On each side of a sprung robot, two swing arms pivot 156 mm apart on one block, and this part must end their travel at 15° either way. Take the point midway between the pivots as datum: each arm has a post 57 mm from its pivot, pointing toward the middle and 10° below level at rest, which carries a rubber sleeve 12 mm in diameter and 5 mm long that starts 0.5 mm behind the block's face; the block offers two M5 threads at 19 mm either side and 31 mm up, and round caps of 27 mm radius surround the pivots. A wheel that rises drives its post down with up to 3.1 kN if the springs are ignored, a hanging wheel pulls it up with about 230 N, and 120 pieces a year work outdoors in mud and spray.

Two curved slots do the whole job: arcs of 57 mm radius about the pivots, 12.5 mm wide for the 12 mm sleeves. Their ends are placed so that the sleeve touches at 15°.

The part is flat, so I laser-cut it from 4 mm S235 and powder coat it. At 4 mm, the 5 mm sleeve stands 0.5 mm proud on both faces, and the rubber always meets the full edge.

The hard blows come at the lower slot ends, so the plate runs on 16 mm below them and keeps 8.5 mm beside them. At worst both posts strike at once, and each of the two screws takes 3.1 × cos 25° = 2.8 kN, which an M5 of class 10.9 bears.

The plate is 82 mm wide, 10 mm clear of each cap, and narrows to 54 mm at the screws.

CAD program (CadQuery, mm):

```python
"""Centre plate. Its two curved slots end the travel of the arms."""

import math
import cadquery as cq


def both_sides(points):
    """Points, and the mirror images of those that are off the centre line."""
    return [*points, *[(-x, y) for x, y in reversed(points) if x]]


def polar(r, angle):
    """Point at a radius and an angle in degrees."""
    return r * math.cos(math.radians(angle)), r * math.sin(math.radians(angle))


CLEAR = {3: 3.4, 4: 4.5, 5: 5.5, 6: 6.6, 8: 9}
PIVOT_Y, PIVOT_Z = 78, 170
DROOP, BUMP = 15, 15  # travel of an arm in degrees
STOP_R, STOP_ANGLE = 57, 10
BUFFER_D = 12
SLOT_W = 12.5
CENTRE_SCREWS = both_sides([(19, 201 - PIVOT_Z)])
CENTRE_T, CENTRE_FOOT_R, CENTRE_R = 4, 15, 4
CENTRE_PLATE = both_sides([(y, z - PIVOT_Z) for y, z in ((41, 124), (41, 185), (27, 185), (27, 212))])

slack = math.degrees((SLOT_W - BUFFER_D) / 2 / STOP_R)
start = 180 + STOP_ANGLE - DROOP + slack
end = 180 + STOP_ANGLE + BUMP - slack
middle = (start + end) / 2
r_in, r_out = STOP_R - SLOT_W / 2, STOP_R + SLOT_W / 2

slot = (
    cq.Workplane("XY", origin=(PIVOT_Y, 0, 0))
    .moveTo(*polar(r_out, start))
    .threePointArc(polar(r_out, middle), polar(r_out, end))
    .tangentArcPoint(polar(r_in, end), relative=False)
    .threePointArc(polar(r_in, middle), polar(r_in, start))
    .tangentArcPoint(polar(r_out, start), relative=False)
    .close()
    .extrude(CENTRE_T)
)

plate = cq.Workplane("XY").polyline(CENTRE_PLATE).close().extrude(CENTRE_T)
plate = plate.edges("|Z").filter(lambda e: e.Center().y > 0).fillet(CENTRE_R)
plate = plate.edges("|Z").edges("<Y").fillet(CENTRE_FOOT_R)
screw_holes = cq.Workplane("XY").pushPoints(CENTRE_SCREWS).circle(CLEAR[5] / 2).extrude(CENTRE_T)

result = plate.cut(screw_holes).cut(slot).cut(slot.mirror("YZ"))
```
